At each end of a ladder's top outer rung sits a spring lock that slides in the rung. A cover hides the welds there, shuts the rung's end and keeps the lock's bush in place; taking it off frees the lock. Heights are from the rail's flat flange, lengths from the rail's outer edge.

- Rung: 26 mm square, lying on the flange, and starting 5 mm in. Its upper and lower faces have lengthwise grooves, 1.5 mm wide and 0.7 deep at a pitch of 2.8, one of them at mid-height of the rung.
- Weld beads fill up to 4 mm beside the rung at the flange.
- A 6.3 mm hole in the rung's front, 13.5 mm in, lies over a slot in the bush.
- The bush's nose, up to 14.2 mm across, comes out of the rung's end on its axis.
- Pull on the bush: up to 80 N outward.
- Fitted and removed by hand; sun, rain and knocks.
- 80,000 a year.

A cover that comes off without tools should snap on, and polyamide 6 takes the flexing, so this is one injection moulding with 2 mm walls and 1 degree of draft. The peg has only 0.5 degrees, and the faces toward the rung 0.6: a side core forms them and the barbs, and leaves through the inner end.

It is a cap 26 mm long that stands on the flange, with its roof 0.6 mm clear of the rung. Its skirt widens to 55 mm at the foot, to cover the beads. The inner end is cut to the rung's outline, with room for the welds.

Two arms, 12 mm wide, reach down over the rung's upper and lower faces. Their 0.7 mm barbs catch in the grooves that are there already, so the rung needs no extra work. Each barb is a wedge with both faces at 45 degrees, 1.4 mm wide at its root and with its tip 7.35 mm above the flange. Square upper faces would hook under the grooves' edges, and the cover couldn't be pulled off by hand.

To let go, each arm bends 0.5 mm over the 7.3 mm between its barb and the cap's wall. At 1.4 mm thick, in polyamide that has taken up moisture (about 1000 MPa), that takes 10 N. With friction of 0.3 on the slope it is a pull of 19 N an arm, or some 40 N for the cover, which a hand can give. Dry from the mould, polyamide is about three times as stiff, so the covers are conditioned in water or moist air before they are fitted.

A 6 mm peg under the roof goes through the hole into the bush's slot. It fixes the cover along the rung and holds the bush: 80 N on some 24 mm² is about 3 MPa in shear. A notch 14.6 mm wide in the outer end straddles the bush's nose, so the cover can go on last.

The part in FreeCAD (millimetres):

```python
"""Lock cover, with a notch that straddles the bush's nose. x = 0 is the peg's axis, 13.5 mm in from the rail's outer edge, and +x points outward."""

from math import radians, tan
import FreeCAD as App
import Part
from FreeCAD import Vector

RUNG = 26
GROOVE_PITCH = 2.8
GROOVE_W = 1.5
COVER_L, COVER_WALL, COVER_BASE, COVER_WING, COVER_NECK = 26, 2, 55, 8, 16
COVER_ROOF = RUNG + 0.6  # the cover stands on the flange, and its roof clears the rung
PEG_D = 6
PEG_L = 5
ARM_W, ARM_T, BARB, WELD = 12, 1.6, 0.7, 4
SEAT, BARB_Z = RUNG / 2 + 0.2, RUNG / 2 - 2 * GROOVE_PITCH - GROOVE_W / 2 + BARB  # BARB_Z is the height of the barbs' tips
BUSH_NOSE_D = 13.8
DRAFT = 1


def both_sides(points):
    return [*points, *[(-x, y) for x, y in reversed(points)]]


def polygon_yz(x, points):
    return Part.makePolygon([Vector(x, y, z) for y, z in [*points, points[0]]])


def prism_xz(points, reach):
    """A polygon in x and z, extruded from y = -reach to y = reach."""
    outline = Part.makePolygon([Vector(x, -reach, z) for x, z in [*points, points[0]]])
    return Part.Face(outline).extrude(Vector(0, 2 * reach, 0))


def cover_body(inset=0):
    """The cover's outside, or with an inset the room in it: x along the rung, z up from the flange."""
    cap, top = SEAT + 0.1 + COVER_WALL, COVER_ROOF + COVER_WALL
    half = [(COVER_BASE / 2 + 0.4, -COVER_WING), (COVER_BASE / 2 - 0.4, COVER_WING), (cap + 0.4, COVER_NECK), (cap, top)]
    length = Vector(2 * COVER_L, 0, 0)
    body = Part.Face(polygon_yz(-COVER_L, both_sides(half))).extrude(length)
    body = body.makeFillet(3, [e for e in body.Edges if e.BoundBox.XLength > COVER_L and e.BoundBox.ZMin > 0])
    if inset:
        end = min(body.Faces, key=lambda f: f.CenterOfMass.x)
        body = Part.Face(end.OuterWire).makeOffset2D(-inset).extrude(length)
    foot = COVER_L / 2 - inset
    sides = prism_xz(both_sides([(foot, 0), (foot - (top + 1) * tan(radians(DRAFT)), top + 1)]), COVER_BASE)
    body = body.common(sides)
    faces = sorted(body.Faces, key=lambda f: f.CenterOfMass.x)
    rim = [e for f in (faces[0], faces[-1]) for e in f.Edges if e.BoundBox.ZMax > 0.1]
    return body.makeFillet(0.6 if inset else 1.5, rim)


def cover_arms():
    """Two barbed arms that snap into the rung's serrations. The barbs slope at 45 degrees both ways, so that the cover pulls off by hand."""
    tip, top = WELD + 1, COVER_ROOF + 0.5
    sides = prism_xz(both_sides([(ARM_W / 2 - top * tan(radians(DRAFT)), 0), (ARM_W / 2, top)]), RUNG)
    profile = polygon_yz(-ARM_W, [(SEAT, tip), (SEAT + ARM_T - 0.3, tip), (SEAT + ARM_T, top), (SEAT, top),
                                  (SEAT, BARB_Z + BARB), (SEAT - BARB, BARB_Z), (SEAT, BARB_Z - BARB)])
    arm = Part.Face(profile).extrude(Vector(2 * ARM_W, 0, 0))
    arm.rotate(Vector(0, 0, 0), Vector(0, 0, 1), -0.6 * DRAFT)
    arm = arm.common(sides)
    return arm.fuse(arm.mirror(Vector(0, 0, 0), Vector(0, 1, 0)))


def rung_opening():
    """The rung's way in, which widens towards the open end."""
    near = both_sides([(SEAT + WELD, 0), (SEAT + 0.4, WELD), (SEAT, COVER_ROOF)])
    spread = COVER_L * tan(radians(0.6 * DRAFT))
    corners = Part.Face(polygon_yz(0, near)).makeOffset2D(spread, join=2).Vertexes
    far = both_sides(sorted([(v.Y, v.Z) for v in corners if v.Y > 0], key=lambda p: p[1]))
    return Part.makeLoft([polygon_yz(ARM_W / 2, near), polygon_yz(ARM_W / 2 - COVER_L, far)], True, True)


def make_cover():
    """Hides the welds and shuts the rung's end. A peg places it on the rung."""
    foot = Vector(0, 0, COVER_ROOF - PEG_L)
    return (
        cover_body()
        .cut(cover_body(COVER_WALL))
        .cut(rung_opening())
        .fuse(cover_arms())
        .fuse(Part.makeCone(PEG_D / 2 - 0.05, PEG_D / 2, PEG_L + COVER_WALL / 2, foot))
        .cut(Part.makeCone(1.2, 1.1, PEG_L, foot))
    )


half = BUSH_NOSE_D / 2 + 0.4
x = ARM_W / 2 + 1
left, right = Vector(x, -half, RUNG / 2), Vector(x, half, RUNG / 2)
arch = Part.Arc(left, Vector(x, 0, RUNG / 2 + half), right).toShape()
legs = Part.makePolygon([right, Vector(x, half + 0.3, 0), Vector(x, -half - 0.3, 0), left])
notch = Part.Face(Part.Wire([arch, *legs.Edges])).extrude(Vector(COVER_L, 0, 0))

result = make_cover().cut(notch).removeSplitter()
Part.show(result)
```
